At each end of a mobile machine of about 260 kg there is a handrail, and this is its cross piece, the part people actually push and pull. It joins two side rails that run level and parallel, with their centre lines 576 mm apart. The side rails are round stainless tube, 25 mm outside with a 2 mm wall, and their ends are already cut at 45° for a square corner in the level plane. The joint is permanent and must be smooth to a bare hand. Inside each cross piece stands the upright wall of a console, 366 mm long, centred on the tube and reaching above it. Its face is 68 mm from the tube's centre line at the front of the machine and 34 mm at the rear.

Allow 300 N at mid-length, in any direction, for a pull over a threshold. The rail is wiped down often and lives in sanding dust. With two to a machine, we need 60 a year.

The side rails settle most of the section. A tube of the same 25 × 2 in 304 meets them wall to wall, so the joint welds cleanly and polishes to one surface without a step or a coating that hands would wear off.

I checked that it is strong enough. Taken as simply supported, 300 N at the middle of 576 mm gives 43 N m. The tube's section modulus is 770 mm³, so the stress is 56 MPa, far below what 304 bears.

Both ends are sawn at 45°, leaning toward each other in one plane. The tube is 576 mm on its centre line, 601 along the outside and 551 along the inside. A bent corner would need a radius and a bending tool; the mitre needs only a saw.

The rear rail needs more room behind it. Fingers closed round the tube need about 40 mm there, and the rear console, with its face 34 mm from the centre line, leaves 21.5 mm over the middle 366 mm, where a hand could jam. I am asking the console's designer to move it 34 mm further in, together with its holes in the deck, which gives the same 55.5 mm as at the front. Until it has moved, the rear rail can't be gripped properly. The tube suits the new place as it is, and is the same at both ends of the machine. The model shows only the tube.

The model, in OpenSCAD:

```openscad
// Rail bar.

$fn = 96;

RAIL_D = 25;
RAIL_WALL = 2;
RAIL_Y = 288;

length = 2 * RAIL_Y;

module tube() {
    translate([0, 0, -RAIL_D])
        linear_extrude(length + 2 * RAIL_D)
            difference() {
                circle(d = RAIL_D);
                circle(d = RAIL_D - 2 * RAIL_WALL);
            }
}

// Side view of the bar, mitred at 45 degrees at both ends
module mitred_side() {
    polygon([
        [-RAIL_D, -RAIL_D],
        [RAIL_D, RAIL_D],
        [RAIL_D, length - RAIL_D],
        [-RAIL_D, length + RAIL_D]
    ]);
}

intersection() {
    tube();
    rotate([90, 0, 0])
        linear_extrude(2 * RAIL_D, center = true)
            mitred_side();
}
```
